This hollow part turns with a robot joint's output, clamps the reducer's flexible cup to the output flange, and carries the output angle back through the motor to an encoder; heights are from the inner face of the cup's boss. The boss is 72 mm across, 9 mm thick and bored 36 mm, with the flange's 36 mm bore beyond it; eight M10 screws on a 54 mm circle come through both, reach 14 mm past the datum and are tightened to 45 kN, and two 4 mm spring pins sit on the same circle, midway between screws. The reducer's cam starts at 29.5 mm. A 28 mm lip seal runs at 30 to 35 mm, the motor's shaft, bored 29 mm, turns round the part at up to 3000 rpm as far as 134 mm, and a code ring of 27.04 mm bore sits at 134.7 to 137.5 mm. A cable liner of 23.9 mm passes through; 240 a year.

The part is a nut plate, a centring pilot and a thin tube in one. Making it in one piece keeps the encoder's ring true to the cup.

The plate is 72 mm across, like the boss, and 14 mm thick, so all the thread that the M10 screws offer is used. At 45 kN a screw that needs strong steel, hence 42CrMo4. Two 4 mm holes take the spring pins.

A 35.99 mm pilot reaches 15 mm back through the cup into the flange and centres both.

The tube is 28 mm outside and 24 mm inside. Its 2 mm wall is all that fits between the liner and the motor's shaft, which clears it by 0.5 mm. It carries only seal drag, so that is enough. At its end the tube steps down to 27 mm for the code ring, with a slanted lead that lifts the seal's lip on at assembly.

It is drilled through first, then turned against the tailstock, so the outside runs true to the bore. Turning alone won't do for the seal, which goes round with the cam: at 3000 rpm its lip rubs the 28 mm tube at 4.4 m/s, and on soft steel with turning marks it would wear a groove and pump grease toward brake and encoder. So the tube is turned 0.2 mm oversize, induction-hardened to 55 HRC from 28 to 37 mm, and ground to size, on that track without feed and to Ra 0.2 to 0.8 µm.

CAD program (FreeCAD, mm):

```python
"""Shoulder output shaft. z = 0 is the joint's seam; the inner face of the cup's boss, from which the brief counts heights, lies at z = 43, and the tube points toward +z."""

import math
import FreeCAD as App
import Part
from FreeCAD import Vector

LEAD = 0.5  # lead-in chamfer
GEAR_PLAY = 0.01  # of the pilots that centre a reducer: the five between its splines leave 0.025 off centre at worst


def polar(radius, degrees):
    return radius * math.cos(math.radians(degrees)), radius * math.sin(math.radians(degrees))


BALL_WIDTH, END_PLATE, PILOT = 7, 7, 2
BRAKE_SINK = 1.5

lip, seal_w, bearing_w = 3, 8, 20
spline_w, cup = 19, 38
boss, boss_bore, boss_w = 72, 36, 9
clamp_w, tube, tube_bore = 14, 28, 24
stack, winding = 26, 6.5
shaft_seal_w, brake_h = 5, 18
flex_pin = 4
flex_size, flex_circle, flex_count = 10, 54, 8

# heights, from the output end up
seal_z = lip + 1
bearing_z = seal_z + seal_w + 1
case_z = bearing_z + bearing_w
boss_z = case_z + 1
spline_z = boss_z + cup
motor_z = spline_z + spline_w
shaft_seal_z = motor_z + PILOT + 1
front_z = shaft_seal_z + shaft_seal_w + 2
stack_z = front_z + BALL_WIDTH + 1 + winding
stack_top = stack_z + stack
can_top = stack_top + winding + 3.5
plate_top = can_top + END_PLATE
brake_z = plate_top - BRAKE_SINK
brake_top = brake_z + brake_h
code_z = brake_top + 2

flex_bolts = [polar(flex_circle / 2, k * 360 / flex_count) for k in range(flex_count)]
flex_pins = [polar(flex_circle / 2, a + 180 / flex_count) for a in (0, 180)]

# A long taper leads the seal's lip up from the code ring's seat.
pilot, nose, clamp, top = boss_bore - GEAR_PLAY, boss_z - 6, boss_z + boss_w, code_z + 3.5
clamp_top = clamp + clamp_w
seat = tube - 1
section = [
    (tube_bore / 2, nose + LEAD),
    (tube_bore / 2 + LEAD, nose),
    (pilot / 2 - LEAD, nose),
    (pilot / 2, nose + LEAD),
    (pilot / 2, clamp),
    (boss / 2 - LEAD, clamp),
    (boss / 2, clamp + LEAD),
    (boss / 2, clamp_top - LEAD),
    (boss / 2 - LEAD, clamp_top),
    (tube / 2, clamp_top),
    (tube / 2, code_z - 1.5),
    (seat / 2, code_z + 0.5),
    (seat / 2, top - 0.3),
    (seat / 2 - 0.3, top),
    (tube_bore / 2 + 0.3, top),
    (tube_bore / 2, top - 0.3),
]
profile = Part.makePolygon([Vector(r, 0, z) for r, z in section + section[:1]])
shaft = Part.Face(profile).revolve(Vector(0, 0, 0), Vector(0, 0, 1), 360)

# the corner between tube and clamp
corner = [e for e in shaft.Edges
          if isinstance(e.Curve, Part.Circle)
          and abs(e.Curve.Radius - tube / 2) < 1e-4
          and abs(e.Curve.Center.z - clamp_top) < 1e-4]
shaft = shaft.makeFillet(1, corner)

holes = [Part.makeCylinder(flex_size / 2, 250, Vector(x, y, 0)) for x, y in flex_bolts]
holes += [Part.makeCylinder(flex_pin / 2, 250, Vector(x, y, 0)) for x, y in flex_pins]

result = shaft.cut(holes)
Part.show(result)
```
